- Carries up to 7 W from a 5G modem inside a closed drone body to the air below.
- Datum: the belly's outer face. The modem's flat metal underside is 13 mm above it.
- A soft heat pad, 1.5 mm thick, goes between; it should be squeezed to 1.2.
- Belly: 1.4 mm nylon with an opening 14.4 x 22.4 mm, corners rounded 3. Rain must not enter here.
- Room below the belly: 24 x 35 mm, 18 deep, between the camera mount and the landing gear.
- Rotor wash blows past in flight; air up to 45 °C.
- 100 a year.

Nylon hardly conducts, so metal has to pass right through the belly. I mill one piece of 6061, with no joint in the heat's path.

A boss of 14 x 22 mm fills the opening with 0.2 mm around it and rises 11.8 mm, which leaves the pad its 1.2. Outside, a 2 mm base of 22 x 32 covers the opening with 3.8 to 4.8 mm of margin, enough to glue and seal. Below it stand eight fins, 15 mm high and 1.25 to 1.3 thick, with gaps of 3.1 that a 3 mm cutter can reach and a brush can clear. At 17 mm deep, base and fins fit the room.

Fins and base give about 58 cm². At a guessed 50 W/m²K in the wash, 7 W raises it 24 K, to 69 °C on the hottest day. The pad, at 3 W/mK, adds 9 K, so the modem reaches about 78 °C, and 5G modems seldom stand more than 85. Six fins 10 mm high, with wider gaps, would give only 32 cm² and leave it at 98 °C, 13 K too hot. The 78 °C needs a test, as does standing on the ground with the rotors still. There, at perhaps 10 W/m²K, 7 W would raise even these fins some 120 K. With the modem at 85 °C and the air at 45, they shed only 2 W, so I ask the modem's designer to make it drop to 2 W or switch off at 85 °C. The fins can burn a hand after landing, so I ask the belly's designer for a 20 mm hot-surface label beside them. The boss is cut first; it then holds the part for the fins, which are too thin to clamp.

The model, in FreeCAD:

```python
"""Modem sink. Leads the modem's heat through the belly into the rotors' wash."""

import FreeCAD as App
import Part
from FreeCAD import Vector

BELLY_Z = -46
BOARD_Z = -33
SINK_SIZE = (22, 32)
SINK_BOSS = (14, 22)
SINK_ROUND = 3
SINK_BASE = 2
SINK_FIN = 15
SINK_SLOTS = 7
SINK_SLOT = 3.1  # for a 3 mm cutter
SINK_PITCH = 4.4
SINK_PAD_ROOM = 1.2
SINK_HEIGHT = BOARD_Z - BELLY_Z - SINK_PAD_ROOM

width, length = SINK_SIZE
bottom = -SINK_BASE - SINK_FIN
part = Part.makeBox(width, length, SINK_BASE + SINK_FIN, Vector(-width / 2, -length / 2, bottom))

slots = []
for i in range(SINK_SLOTS):
    y = (i - (SINK_SLOTS - 1) / 2) * SINK_PITCH
    corner = Vector(-width / 2, y - SINK_SLOT / 2, bottom)
    slots.append(Part.makeBox(width, SINK_SLOT, SINK_FIN, corner))
part = part.cut(slots)

boss = Part.makeBox(*SINK_BOSS, SINK_HEIGHT, Vector(-SINK_BOSS[0] / 2, -SINK_BOSS[1] / 2, 0))
upright = [e for e in boss.Edges if e.BoundBox.ZLength > SINK_HEIGHT / 2]
boss = boss.makeFillet(SINK_ROUND, upright)

result = part.fuse(boss).removeSplitter()
Part.show(result)
```
